Please design the corner leg for the table frame of a mask aligner that weighs 210 kg. Heights count from the leg's lower end, sideways sizes from its axis.

- Below: a foot plate, 86 mm square, at 0. Above: a cap, 75 mm square, at 468 mm.
- Rails 75 mm wide, centred on the leg, butt against it from 0 to 75 mm and from 313 to 373 mm. Front legs take them on one face, rear legs on two adjacent faces.
- Cover sheets lie flat across the outer faces of legs and rails.
- The right front leg also takes a 32 mm square drawer bar, centred 454 mm up and 15.5 mm forward.

On an uneven floor two opposite legs may carry everything, with an operator leaning 100 N on the machine: (210 × 9.81 + 100) / 2 = 1,080 N each. It stands in a clean room at 22 °C. We need 480 a year.

The leg is a post that joins rails, plates and sheets, so I take square steel tube, sawn to 468 mm with square ends. Mild steel S235 welds readily to all its neighbours.

The section is 75 x 75 mm. That matches the rails, so their outer faces lie flush with the leg and the cover sheets can run straight across both.

The wall is 2.3 mm. The tube then has about 655 mm² of steel, and 1,080 / 655 gives 1.6 N/mm². Strength is therefore no concern; the wide section serves the joints and keeps the corners stiff.

There are no holes. Everything is welded on: rails and sheets to the faces, foot plate and cap to the ends. One leg thus serves all four corners, although the front and rear ones take different rails. Powder coating follows after the frame is welded, because welding would burn it.

CAD program (CadQuery, mm):

```python
"""Leg."""

import cadquery as cq

TUBE = 75
TUBE_WALL = 2.3
LEG_H = 468


def box_tube(w, h, length, wall=TUBE_WALL):
    outer = cq.Workplane("XY").rect(w, h).extrude(length).edges("|Z").fillet(2 * wall)
    inner = (
        cq.Workplane("XY")
        .rect(w - 2 * wall, h - 2 * wall)
        .extrude(length)
        .edges("|Z")
        .fillet(wall)
    )
    return outer.cut(inner)


def make_leg():
    return box_tube(TUBE, TUBE, LEG_H)


result = make_leg()
```
